- Carries a thumb-turned bell on a child's handlebar and keeps it where the parent set it. 20,000 a year.
- Datum: the handlebar's axis; heights are taken square to it, along the bell's axis.
- Handlebar: round, 22 mm.
- Turning ring: 40 mm across, 44 mm over its lobes, underside at 16 mm. It has a central sleeve up to 39.2 mm, whose bore narrows from 8.8 to 8.4 mm, and needs something to turn on.
- Striker spring: a flat foot, 0.3 mm thick, to be held at 39.5 mm. The dome sits on it, and one 3.5 mm tapping screw, 13 mm long, holds both from above.
- Grip: its collar starts 24 mm from the bell's axis.
- Thumb pushes, knocks in falls, rain.

Clamp, bearing post and screw anchor can be one PA6 moulding, tough enough for falls and proof against rain.

The clamp has a 22.1 mm bore, a 2.5 mm wall and a 2 mm slit. At 10 mm wide it leaves the grip free. An M3 screw across the slit closes it, and a 3 mm high rib beside the nut stops that from turning, so one screwdriver is enough.

Above the clamp, a shallow bowl 36 mm across supports the ring at 16 mm and closes the bell from below. The post tapers from about 8.5 to 8 mm, matching the ring's bore with nearly 0.2 mm of play a side. It ends at 39.5 mm, 0.3 mm above the ring's sleeve, so tightening the dome never jams the ring.

The pilot hole for the tapping screw widens from 2.4 to 2.8 mm toward its mouth, to release the mould's pin.

CAD program (CadQuery, mm):

```python
"""Bell base."""

import math

import cadquery as cq

CLAMP_BORE, CLAMP_WALL, CLAMP_W, SLIT, LUG_T, CLAMP_SCREW_X, CLAMP_HOLE = 22.1, 2.5, 10, 2, 3.5, -17, 3.4
BOWL_R, BOWL_LOW, BOWL_TOP, BELL_WALL = 18, 11.5, 16, 1.8
STEM_D, STEM_TOP, STEM_PILOT = 8, 39.5, 2.8

band, lug_end = CLAMP_BORE / 2 + CLAMP_WALL, CLAMP_SCREW_X - 4.5
lug_z = SLIT / 2 + LUG_T
lug_root = -math.sqrt(band**2 - lug_z**2)  # where the lugs meet the band

clamp = (
    cq.Workplane("XZ")
    .moveTo(lug_end, -lug_z)
    .lineTo(lug_root, -lug_z)
    .threePointArc((band, 0), (lug_root, lug_z))
    .lineTo(lug_end + 1.6, lug_z)
    .lineTo(lug_end + 1.6, lug_z + 3)  # keeps the nut from turning
    .lineTo(lug_end, lug_z + 3)
    .close()
    .extrude(CLAMP_W / 2, both=True, taper=0.5)
)

bowl_section = (
    cq.Sketch()
    .polygon([
        (0, BOWL_LOW),
        (BOWL_R - 1.5, BOWL_LOW + 1.5),
        (BOWL_R, BOWL_TOP),
        (BOWL_R - BELL_WALL, BOWL_TOP),
        (BOWL_R - BELL_WALL - 1, BOWL_LOW + 3.3),
        (STEM_D / 2 + 0.25, BOWL_LOW + 2.4),
        (STEM_D / 2, STEM_TOP),
        (0, STEM_TOP),
        (0, BOWL_LOW),
    ])
    # the two corners inside the bowl
    .vertices(cq.selectors.BoxSelector(
        (STEM_D / 2, BOWL_LOW + 2, -1), (BOWL_R - BELL_WALL - 0.5, BOWL_TOP - 0.5, 1)
    ))
    .fillet(1)
)
bowl = cq.Workplane("XZ").placeSketch(bowl_section).revolve(360, (0, 0, 0), (0, 1, 0))

pilot = (
    cq.Workplane("XZ")
    .polyline([
        (0, BOWL_TOP),
        (STEM_PILOT / 2 - 0.2, BOWL_TOP),
        (STEM_PILOT / 2, STEM_TOP),
        (0, STEM_TOP),
    ])
    .close()
    .revolve(360, (0, 0, 0), (0, 1, 0))
)

bore = cq.Workplane("XZ").circle(CLAMP_BORE / 2).extrude(CLAMP_W, both=True)
slit = cq.Workplane("XZ").center(-BOWL_R, 0).rect(2 * BOWL_R, SLIT).extrude(CLAMP_W, both=True)
screw = (
    cq.Workplane("XY")
    .center(CLAMP_SCREW_X, 0)
    .circle(CLAMP_HOLE / 2)
    .extrude(SLIT + 2 * LUG_T, both=True)
)

result = clamp.union(bowl).cut(pilot).cut(bore).cut(slit).cut(screw)
```
